One small gear is to serve all three aiming drives of a ball launcher, so we need 30,000 a year. It goes on a NEMA 11 stepper's 5 mm shaft, which has a flat 2 mm from its centre from 4 to 15 mm off the motor's face. It must stay on without a screw.

It drives wheels of module 0.8, 20° pressure angle: two with 100 teeth at 48 mm centres, one with 160 at 72 mm. Measured from the motor's face, their teeth lie at 11 to 18, 11 to 16.5 and 10.5 to 17 mm. The motor's mounting plate fills the first 3 mm.

The strongest motor holds 0.12 N m and slips beyond that. Speed stays under about 100 rpm. Two of the wheels swell in heat and damp more than the parts that set their centres, and their tips must not touch bottom.

The centres fix the teeth: 48 x 2 / 0.8 - 100 = 20, and the 160-tooth wheel gives the same number. At 0.12 N m on an 8 mm pitch radius a tooth carries 15 N. If one tooth takes it all near its tip, 1.9 mm above a root 1.2 mm thick, that is about 17 MPa at the root over a 6.5 mm face, which moulded acetal stands, and it runs without grease.

The bore is 4.91 mm with its flat at 1.96 mm, so the gear presses onto the shaft and the flat takes the torque. A hub 8.8 mm across lengthens the grip down to 4 mm from the motor. Beyond the shaft's end the bore opens to 5.2 mm.

Roots are 1.5 modules deep, which leaves 0.4 mm under the wheels' tips for swelling. A groove 4.5 mm deep in the end face separates rim and hub, so that no thick section sinks and spoils the teeth; the rim keeps 1.3 mm under the roots.

CAD program (FreeCAD, mm):

```python
"""Pinion."""

import FreeCAD as App
import Part
from FreeCAD import Vector
import math

DRAFT = 1.0
NEMA_SHAFT = 5
NEMA_FLAT = 2
SHAFT_STEP = 4
PINION_FACE = (10.5, 17)
MODULE = 0.8
PINION_TEETH = 20
THINNING = 0.08
DEEP_DEDENDUM = 1.5


def polar(r, angle):
    return Vector(r * math.cos(math.radians(angle)), r * math.sin(math.radians(angle)), 0)


def toothed(module, teeth, thinning, dedendum):
    """A whole wheel of involute teeth of 20 degrees, one on +x; the root lies inside the base circle."""
    pitch = module * teeth / 2
    base, root, tip = pitch * math.cos(math.radians(20)), pitch - dedendum * module, pitch + module

    def involute(r):
        return math.tan(math.acos(base / r)) - math.acos(base / r)

    def half(r):
        return math.degrees((math.pi * module / 2 - thinning) / (2 * pitch) + involute(pitch) - involute(r))

    middle = (base + tip) / 2
    step, edges = 360 / teeth, []
    for k in range(teeth):
        a = k * step
        edges.append(Part.makeLine(polar(root, a - half(base)), polar(base, a - half(base))))
        edges.append(Part.Arc(*[polar(r, a - half(r)) for r in (base, middle, tip)]).toShape())
        edges.append(Part.makeLine(polar(tip, a - half(tip)), polar(tip, a + half(tip))))
        edges.append(Part.Arc(*[polar(r, a + half(r)) for r in (tip, middle, base)]).toShape())
        edges.append(Part.makeLine(polar(base, a + half(base)), polar(root, a + half(base))))
        edges.append(Part.makeLine(polar(root, a + half(base)), polar(root, a + step - half(base))))
    return Part.Face(Part.Wire(edges))


def flatted(d, flat, z, length):
    """A shaft or bore along z with a flat on +x."""
    shaft = Part.makeCylinder(d / 2, length, Vector(0, 0, z))
    return shaft.cut(Part.makeBox(d - flat, 2 * d, length, Vector(flat, -d, z)))


low, high = PINION_FACE
pinion = toothed(MODULE, PINION_TEETH, THINNING, DEEP_DEDENDUM).extrude(Vector(0, 0, high - low))
pinion.translate(Vector(0, 0, low))

length = low - SHAFT_STEP
boss = Part.makeCone(4.4, 4.4 + length * math.tan(math.radians(DRAFT)), length, Vector(0, 0, SHAFT_STEP))
pinion = pinion.fuse(boss).removeSplitter()

floor = Vector(0, 0, low + 2)
depth = high - low - 2
groove = Part.makeCone(5.35, 5.5, depth, floor).cut(Part.makeCone(4.35, 4.2, depth, floor))
pinion = pinion.cut(groove)

pinion = pinion.cut(flatted(NEMA_SHAFT - 0.09, NEMA_FLAT - 0.04, SHAFT_STEP, high - SHAFT_STEP))
pinion = pinion.cut(Part.makeCylinder((NEMA_SHAFT + 0.2) / 2, 2, Vector(0, 0, high - 2)))

result = pinion.removeSplitter()
Part.show(result)
```
